Design the motor shaft of a robot drive that turns at 2000 rpm. From its front face: a gear's cam with a 48 mm bore sits on the first 14 mm and is screwed to the face with four M4 on 37 mm; a 45 mm lip seal runs at 14 to 22 mm; a 40 x 62 x 12 bearing starts at 22 mm; a motor rotor with a 36 mm bore spans 42 to 70 mm; a 30 x 47 x 9 bearing starts at 73 mm. Behind it a brake stack is held by a circlip at 90 mm that bears 910 N, and an encoder ring's seat ends at 95 mm. A slow 20 mm cable tube passes through the middle, with a 26 mm wide, 4 mm long seal round it at the front. Torque is 4.1 N m from the motor and 5 N m at the brake. Make 8,000 a year.

Every neighbour has a round seat, so this is a turned C45 shaft with diameters falling from 48 to 30 mm; rotor, rear bearing and brake all slide on from the back. The journals are ground for the bearings, and the seal's land is hardened because a lip wears soft steel.

A 30° cone rises from 42.4 to 45 mm just before the land. It opens the seal's lip as the shaft is pushed in, where a square step would cut it.

The bore is 24 mm, 2 mm clear of the cable tube all round. That leaves 2.3 mm of wall under the circlip groove, the thinnest place. The brake's 5 N m gives 5000 × 14.3/33,100 = 2.2 MPa of shear there, so space sets the wall, not strength. At the front, 3.5 mm remain on both sides of the M4 threads.

The part in CadQuery (millimetres):

```python
"""Large rotor shaft. Its front face lies at z = -43 and its back end at z = 52, so a place in the brief is z + 43."""

import math
import cadquery as cq

PITCH = {2: 0.4, 3: 0.5, 4: 0.7, 5: 0.8, 6: 1.0, 8: 1.25}
LEAD = 0.5
SLIP = 0.02
TIGHT = 0.006
SEAL_CONE, FRONT_SHOULDER = 30, 1.2  # the cone that opens a rotor seal's lip as the shaft goes in, and the bearing's shoulder that it starts from
CLOSE = 0.01  # a side, the play of the H6 seats that centre gear, rear plate, floating bearing and encoder rings
STAR = 2
STAR_RISE = 1.5
WASHER, DISC_CONE = 1, 0.3  # what is left of a disc spring's cone when it is fitted
CIRCLIP = {30: (28.6, 1.5, 3.5), 25: (23.9, 1.2, 3), 20: (19, 1.2, 2.6)}  # DIN 471: groove, thickness and width by shaft
SHAFT_END = 9.5
TUBE_ROOM = 2  # between the cable tube and the rotor shaft's bore

# The sizes of the joint module. Bearings and seals: bore, outside, width.
out, band = 88, 14
race_web, cup_length, spline_width = 10, 41.5, 14
nose_r, generator_web = 24, 6
screw_size, screw_length, screw_circle = 4, 12, 37
seal, front, rear, tube_seal = (45, 65, 7), (40, 62, 12), (30, 47, 9), (20, 26, 4)
rotor_bore_r, stack, coil = 18, 28, 6
plate = 7.5
disc_count, disc_thick = 6, 0.6

# The levels along its axis that follow from them.
z_mouth = -out + band / 2
z_race = z_mouth + 0.5
z_cup = z_race + race_web
z_web = z_cup + cup_length
z_spline = z_web - spline_width
z_front = z_web + seal[2] + 1
z_lip = z_front + front[2]
z_floor = z_lip + 1
z_stack = z_floor + 1 + coil
z_plate = z_stack + stack + coil + 2
z_deck = z_plate + plate
z_star = z_deck + STAR_RISE
z_discs = z_star - DISC_CONE - disc_count * disc_thick
z_washer = z_discs - WASHER
z_rear = z_washer - rear[2]
z_clip = z_star + STAR + WASHER

front_r, rear_r = front[0] / 2 + TIGHT, rear[0] / 2 + TIGHT
land_r, shoulder_r = min(seal[0] / 2, nose_r - CLOSE), front[0] / 2 + FRONT_SHOULDER
z_land = z_front - (land_r - shoulder_r) / math.tan(math.radians(SEAL_CONE))
groove, clip, clip_width = CIRCLIP[rear[0]]
groove_r = groove / 2


def step(r, z0, z1):
    return [(r, z0), (r, z1 - 0.3), (r - 0.3, z1)]


def shaft_profile():
    """The nose that centres the wave generator, then falling steps: seal land, front bearing, rotor, and rear bearing with brake and encoder. The circlip lies on its loaded flank."""
    bore, pocket, nose, top = tube_seal[0] / 2 + TUBE_ROOM, tube_seal[1] / 2, nose_r - CLOSE, z_deck + SHAFT_END
    return [
        (pocket + 0.3, z_spline), (nose - LEAD, z_spline),
        *step(nose, z_spline + LEAD, z_web - 0.5),
        (land_r + LEAD, z_web - 0.5), (land_r, z_web), (land_r, z_land), (shoulder_r, z_front),
        *step(front_r, z_front, z_stack),
        *step(rotor_bore_r - SLIP, z_stack, z_rear),
        (rear_r, z_rear),
        (rear_r, z_clip - 0.1), (groove_r, z_clip - 0.1), (groove_r, z_clip + clip), (rear_r, z_clip + clip),
        *step(rear_r, z_rear, top)[1:],
        (bore, top), (bore, z_spline + tube_seal[2]), (pocket, z_spline + tube_seal[2]), (pocket, z_spline + 0.5),
    ]


def tap(body, size, depth, run_out=2):
    """Blind threads, with the core hole deeper by the run-out, in pitches."""
    places = cq.Workplane("XY", origin=(0, 0, z_spline)).polarArray(screw_circle / 2, 45, 360, 4)
    threads = places.circle(size / 2).extrude(depth)
    cores = places.circle((size - PITCH[size]) / 2).extrude(depth + run_out * PITCH[size])
    return body.cut(threads).cut(cores)


thread_depth = screw_length - generator_web + 2 * PITCH[screw_size]

shaft = cq.Workplane("XZ").polyline(shaft_profile()).close().revolve(360, (0, 0, 0), (0, 1, 0))
shaft = tap(shaft, screw_size, thread_depth)

result = shaft
```
